If a robot's lift overruns, its carriage lands on polyurethane buffers. Each buffer needs a post that holds it at the right height.

The buffer is Ø44 and 38 mm high, with an M8 stud 12 mm long. Its striking face must be 149 mm from the plate that the post stands on. The plates have M10 threads right through and are 18.5 mm thick at the bottom of the column and 12.7 mm at the top, where the post hangs upside down. Nothing may stick out beyond the plate. The post's axis is 29.4 mm in front of the column's wall, and its neighbour is 60 mm away.

A buffer takes 165 J in 18 mm, so reckon with about 18 kN straight down the post. Posts must go in and out with a spanner. Two at each end of the column make 800 a year.

The length follows from the buffer: 149 − 38 = 111 mm. Hexagon bar gives the spanner its flats without any milling, so the post is cut from 31.75 mm hexagon in free-cutting steel and turned only at its ends.

Less the buffer's M8 hole, the section is 823 mm², so 18 kN makes 22 MPa. Across its corners the bar measures 36.7 mm, which leaves 11 mm to the column's wall.

One end has an M10 stud 12 mm long, which stays inside the thinner 12.7 mm plate. A relief of Ø7.8 × 3.15 mm at its root lets the hexagon's face seat flat. The blow then goes from face to plate, and the thread only holds the post in place.

The other end is tapped M8, 16 mm deep, so the buffer's 12 mm stud can't bottom before the buffer is tight.

The model, in FreeCAD:

```python
"""Buffer post."""

import math
import FreeCAD as App
import Part
from FreeCAD import Vector

LIFT_DOWN = 1167
TO_BUFFER = 26
PITCH = {8: 1.25}
TAP_DRILL = {8: 6.8}
DOWN = Vector(0, 0, -1)

RV_200C_Z_SEAT = 90
CARRIER_Z = 215
TURRET_Z = CARRIER_Z + RV_200C_Z_SEAT
TURRET_HIGH = 80
PLATE_THICK = 18.5
PLATE_Z = TURRET_Z + TURRET_HIGH
FLANGE_THICK = 18.5
PLATE_TOP = PLATE_Z + PLATE_THICK
SHIM_THICK = 1
FLANGE_Z = PLATE_TOP + SHIM_THICK
TUBE_Z = FLANGE_Z + FLANGE_THICK
POST_FLATS = 31.75
POST_STUD = 12
BUFFER_HIGH = 38
CARRIAGE_Z = 1765
POST_LONG = CARRIAGE_Z - LIFT_DOWN - TO_BUFFER - BUFFER_HIGH - TUBE_Z


def turned(profile):
    """A round piece about Z, from the corners (diameter, z) of its half section."""
    points = [Vector(d / 2, 0, z) for d, z in profile]
    face = Part.Face(Part.makePolygon(points + points[:1]))
    return face.revolve(Vector(0, 0, 0), Vector(0, 0, 1), 360)


def tapped_hole(d, depth, spot, way=DOWN):
    """The cutter for a blind thread. A blind thread's drill goes three pitches deeper."""
    thread = Part.makeCylinder(d / 2, depth, spot, way)
    drill = Part.makeCylinder(TAP_DRILL[d] / 2, depth + 3 * PITCH[d], spot, way)
    return thread.fuse(drill)


POST_RELIEF, POST_TAP = (7.8, 3.15), 16

corner_radius = POST_FLATS / 2 / math.cos(math.radians(30))
corners = [
    Vector(corner_radius * math.cos(math.radians(60 * i)), corner_radius * math.sin(math.radians(60 * i)), 0)
    for i in range(6)
]
post = Part.Face(Part.makePolygon(corners + corners[:1])).extrude(Vector(0, 0, POST_LONG))

stud = turned([
    (0, 0),
    (0, -POST_STUD),
    (8, -POST_STUD),
    (10, 1 - POST_STUD),
    (10, -POST_RELIEF[1]),
    (POST_RELIEF[0], -POST_RELIEF[1]),
    (POST_RELIEF[0], 0),
])
post = post.fuse(stud).removeSplitter()

# buffer stud
post = post.cut(tapped_hole(8, POST_TAP, Vector(0, 0, POST_LONG)))

result = post
Part.show(result)
```
